Turning a release shaft must raise the pawl of an ironing board's height lock. This piece turns with the shaft and does the lifting. Datum: shaft axis; "out" is horizontal toward the pawl; widths run along the shaft from the lock's centre plane.

- Shaft: 7.94 mm, with a 3 mm cross hole 12.6 mm from the centre plane. At rest the hole's top leans 14° from upright, toward the pawl.
- Pawl pin: 3 mm, parallel to the shaft, 38 mm out and 10.75 mm down when locked. It reaches 13.9 mm from the centre plane.
- The shaft turns 1° before the pin moves, then raises it through 11°.
- The piece also limits the shaft to 12°, both ways, against a flat steel face 11.4 mm above the axis that spans 18 mm to each side.
- Return spring: a 2.8 mm wire hook, 20 mm out and 7.5 mm down.
- Free width: 6.1 to 17.6 mm.
- Torque from a hard pull on the release: 8.7 N·m, or 230 N at the pin if the pawl is blocked.
- 100,000 a year.

One small piece has to be hub, arm, two stops and spring anchor. That profile comes free in a zinc die casting, open along the shaft; machining or welding it up would take several operations.

The arm is 3 mm thick and starts 6.6 mm from the centre plane. Its toe lies 12.9 mm below the axis, 0.66 mm under the pin, which is 1° at 38 mm. One shoulder lies flat on the steel face at rest; the other meets it after 12°.

The hub is 15 mm across and 10.5 mm long, ending 0.5 mm short of the spring. Its 8.1 mm bore is drilled, and a 3 mm cross hole takes a spring pin to the shaft. At 8.7 N·m the pin bears on the hub's walls with about 73 MPa. The arm is deep; its weakest place is the toe under the pin, about 3.7 mm deep, which 230 N bends with about 80 MPa. A 3.1 mm hole takes the spring's hook.

The part in CadQuery (millimetres):

```python
"""Lifter, at rest. The shaft's axis is the y axis, z is up, and the pawl lies toward -x.
y = 0 is the arm's inner face, 6.6 mm from the lock's centre plane; the hub runs toward -y, away from that plane."""

import math
import cadquery as cq

AXLE_DROP = 28  # less LOCK_T, GUIDE_T and CRANK_Z, this is the steel face's height above the shaft's axis
PLAY = 0.3
LOCK_T = 0.91
LOCK_UNDER = AXLE_DROP - LOCK_T
CRANK_Z = 14.5
PIN_D = 3
GUIDE_T = 1.21
PAWL_X = -38
PAWL_Z = -10.75
STROKE, IDLE = 12, 1  # the shaft turns by IDLE before it lifts the pawl
LIFTER_T = 3
LIFTER_BORE = 8.1
HUB_D = 15
HUB_LENGTH = 10.5
HUB_PIN = 6
GUIDE_UNDER = LOCK_UNDER - GUIDE_T
LEVER_SPRING_WIRE = 2.8
LEVER_SPRING_R = 7.5
LEVER_SPRING_ARM = 20
PADDLE_TILT = 14  # lean of the shaft's cross hole at rest


def sin(degrees):
    return math.sin(math.radians(degrees))


def cos(degrees):
    return math.cos(math.radians(degrees))


def swung(x, z, degrees):
    """A point about the shaft's axis, turned the way that lifts the pawl."""
    return x * cos(degrees) + z * sin(degrees), z * cos(degrees) - x * sin(degrees)


def plate(corners, thickness):
    """A plate on the XZ plane through corners (x, z, radius)."""
    body = cq.Workplane("XZ").polyline([corner[:2] for corner in corners]).close().extrude(thickness)
    for x, z, radius in corners:
        corner_edge = cq.selectors.NearestToPointSelector((x, -thickness / 2, z))
        body = body.edges("|Y").edges(corner_edge).fillet(radius)
    return body


def lifter_casting():
    """An arm whose toe lies under the pawl pin. Its two shoulders meet the steel face above the shaft at the ends of the stroke."""
    roof = GUIDE_UNDER - CRANK_Z
    toe_x, toe_z = swung(PAWL_X, PAWL_Z, -IDLE)
    toe_z -= PIN_D / 2
    arm = plate([(16, roof, 2), (9, roof, 2), (5, 8.5, 2), (*swung(-9, roof, -STROKE), 2), (*swung(-16, roof, -STROKE), 2), (toe_x + 4, -6, 3),
                 (toe_x + 3, toe_z, 1), (toe_x - 3.5, toe_z, 1), (toe_x - 3.5, toe_z - 5, 2), (7, -8, 6), (16, 6, 3)], LIFTER_T)
    spring_hole = (
        cq.Workplane("XZ")
        .center(-LEVER_SPRING_ARM, -LEVER_SPRING_R)
        .circle((LEVER_SPRING_WIRE + PLAY) / 2)
        .extrude(2 * LIFTER_T, both=True)
    )
    hub = cq.Workplane("XZ").circle(HUB_D / 2).extrude(HUB_LENGTH, taper=1)
    return (
        arm.cut(spring_hole)
        .union(hub)
        .edges("%CIRCLE")
        .edges(cq.selectors.NearestToPointSelector((0, -LIFTER_T, 0)))  # foot of the hub
        .fillet(0.4)
    )


bore = cq.Workplane("XZ").circle(LIFTER_BORE / 2).extrude(1.5 * HUB_LENGTH, both=True)
pin_hole = (
    cq.Workplane("XY")
    .circle(PIN_D / 2)
    .extrude(HUB_D, both=True)
    .rotate((0, 0, 0), (0, 1, 0), -PADDLE_TILT)
    .translate((0, -HUB_PIN, 0))
)

result = lifter_casting().cut(bore).cut(pin_hole)
```
